A shaft carries the drive from a model tank's left gearbox to its track sprocket. Positions run outward from the inner plate's gear side.

- Inner bearing: blind, 4.15 mm bore, open at 1 mm and closed at -3.3 mm.
- Outer bearing: 8.06 mm bore from 18.8 to 23.5 mm. Its inner face may take thrust.
- Output gear: plastic, from 1.7 to 7.9 mm, with a 5.92 mm D-shaped bore from 3.7 to 7.9 mm, flat 2.3 mm from the axis. It is pushed on from the inner end.
- Another gear's teeth pass 4.4 mm from the axis between 8.3 and 13.3 mm.
- Sprocket: a D-shaped bore for 8 mm, flat 3 mm from the axis, from 34 to 52 mm. It is removable from outside with an M3 screw.
- Torque 0.37 N m working, 0.62 N m peak, both ways. The track pulls across the shaft with up to 31 N at 51.5 mm.
- 333 rpm at most.
- End play of a few tenths.
- 20,000 a year.

Every diameter is round about one axis, so the shaft is turned from free-cutting steel, and the two flats are milled afterwards.

From the inner end it steps up: a 4 mm journal, a 6 mm gear seat, a 7 mm neck, then 8 mm. The gear is pressed over the seat's flat until it meets the neck's shoulder at 7.9 mm. The neck clears the passing teeth by 0.9 mm; the full 8 mm would leave 0.4.

A groove at 18 mm takes an E-clip, which runs against the outer bearing's face. With the shoulder at 1.1 mm by the inner bearing, the end play is about 0.2 mm.

The track's pull bends the shaft most at the outer bearing. In the groove, 6 mm across, the moment is about 0.84 N m and the bending stress 40 MPa, far below the steel's yield.

The outer flat is 18 mm long, and its step stops the sprocket. The end has an M3 thread, 10 mm deep.

CAD program (CadQuery, mm):

```python
"""Left output shaft."""

import cadquery as cq

PRESS = 0.04  # interference of a press fit
INNER_Y = 38
GAP = 20
OUTPUT_FACE = (12.1, 18.3)
CAP_SEAT = 9
BUSH_SEAT = 11
SHAFT_D, SHAFT_FLAT, SHAFT_END, SHAFT_SHOULDER, SHAFT_THREAD = 8, 3, 90, 72, 10
SEAT_D, GEAR_FLAT, JOURNAL_D, JOURNAL_END = 6, 2.3, 4, -3  # the gear's seat has a flat and a knurl; the knurl is drawn smooth
CLIP_GROOVE = 6
CLIP_T = 0.7
CAP = (CAP_SEAT + 2 * PRESS, 4.5, 12, 1)  # the inner bearing: shank diameter and length, flange diameter and thickness
SHAFT_BUSH = (BUSH_SEAT + PRESS, 3.5, 14, 1.2)
CLIP_AT = GAP - SHAFT_BUSH[3] - 0.1 - CLIP_T
CLIP_LAND, NECK_D = CLIP_AT - 1.7, 7  # the left shaft has a neck that passes the third gear's wheel
SEAT_END = {1: GAP - OUTPUT_FACE[0], -1: CLIP_LAND}  # the shoulder that each output gear is pressed against


def ring(profile):
    """A profile of (radius, z) turned about z."""
    return cq.Workplane("XZ").polyline(profile).close().revolve(360, (0, 0, 0), (0, 1, 0))


def shaft_steps(side):
    """Radius and z of an output shaft, from the inner plate outward to its full diameter."""
    journal, seat, shoulder = JOURNAL_D / 2, SEAT_D / 2, CAP[3] + 0.1
    neck = [(NECK_D / 2, SEAT_END[side]), (NECK_D / 2, CLIP_LAND)] if SEAT_END[side] < CLIP_LAND else []
    return [(journal - 0.3, JOURNAL_END), (journal, JOURNAL_END + 0.3), (journal, shoulder), (seat - 0.3, shoulder), (seat, shoulder + 0.3), (seat, SEAT_END[side]), *neck, (SHAFT_D / 2, CLIP_LAND)]


side = 1

r, end = SHAFT_D / 2, SHAFT_END - INNER_Y
shaft = ring([(0, JOURNAL_END), *shaft_steps(side), (r, CLIP_AT - 0.05), (CLIP_GROOVE / 2, CLIP_AT - 0.05), (CLIP_GROOVE / 2, CLIP_AT + CLIP_T), (r, CLIP_AT + CLIP_T), (r, end - 0.4), (r - 0.4, end),
              (1.5, end), (1.5, end - SHAFT_THREAD), (1.25, end - SHAFT_THREAD), (1.25, end - SHAFT_THREAD - 2), (0, end - SHAFT_THREAD - 2.75)])
gear_flat = cq.Workplane("XY", origin=(GEAR_FLAT, 0, 0)).box(2, SHAFT_D, SEAT_END[side], centered=(False, True, False))
end_flat = cq.Workplane("XY", origin=(SHAFT_FLAT, 0, SHAFT_SHOULDER - INNER_Y)).box(2, SHAFT_D, end, centered=(False, True, False))

result = shaft.cut(gear_flat).cut(end_flat)
```
